The cup frame of a glass lifter is turned by hand on a level spindle. This part turns with it, locks it at every quarter turn and stops it at 182° each way from home, to spare the hoses. It is fixed to the back of the frame's 50 mm wide steel bar, in the 8.5 mm before a plate that stands still. The spindle's 62 mm collar passes through. In the still plate a 10 mm lock pin sits 100 mm above the axis and reaches 6 mm out of it. A loose stop dog, 16 mm across, sits on a radius of 121 mm, 25° anticlockwise from the pin as seen from behind, and can shift 9.6° either way. A full pane held 100 mm off centre loads the pin with 6 kN or the dog with 4.9 kN. Outdoors; 200 a year.

A fixed stop can't allow more than a full turn in all, so the loose dog supplies the rest. I give the disc one tooth, 16 mm wide, which is opposite the dog at home. Tooth and dog touch at asin(16/121) = 7.6° between centres. The dog yields 9.6°, so the frame turns 180 + 9.6 − 7.6 = 182° each way.

The disc is 220 mm across, so its rim passes the dog by 3 mm, while the tooth reaches out to 129 mm. At its root, 4.9 kN × 11 mm makes about 160 MPa. S355 plate of 8 mm carries that and leaves 0.5 mm to the still plate.

Four notches, 10.5 mm wide and open to the rim, take the lock pin, which enters by 5.5 mm, at 6,000 / (10 × 5.5) = 109 MPa. The 64 mm hole clears the collar by 1 mm all round. All of it is one laser cut, welded to the bar.

The model, in OpenSCAD:

```openscad
// Yoke disc, seen from behind: y is up at home, and the face at z = 0 lies on the bar.

$fn = 96;

INDEX_HOLE = 10.5;
DISC_D = 220;
DISC_T = 8;
SPIN_LOCK_R = 100;
SPINDLE_COLLAR = 62;
DOG_ANGLE = 115;
DOG_R = 121;
DOG_HEAD = 16;
TOOTH_W = 16;
eps = 0.01;

// A rectangle with corners of radius r.
module oblong(x0, x1, y0, y1, r) {
    hull()
        for (x = [x0 + r, x1 - r], y = [y0 + r, y1 - r])
            translate([x, y]) circle(r);
}

difference() {
    union() {
        cylinder(d = DISC_D, h = DISC_T, $fn = 360);
        rotate([0, 0, DOG_ANGLE])
            linear_extrude(DISC_T)
                oblong(-DOG_R - DOG_HEAD / 2, 0, -TOOTH_W / 2, TOOTH_W / 2, 3);
    }

    translate([0, 0, -eps])
        cylinder(d = SPINDLE_COLLAR + 2, h = DISC_T + 2 * eps, $fn = 192);

    for (a = [0, 90, 180, 270])
        rotate([0, 0, a])
            translate([0, 0, -eps])
                linear_extrude(DISC_T + 2 * eps)
                    oblong(SPIN_LOCK_R - INDEX_HOLE / 2, DISC_D, -INDEX_HOLE / 2, INDEX_HOLE / 2, INDEX_HOLE / 2);
}
```
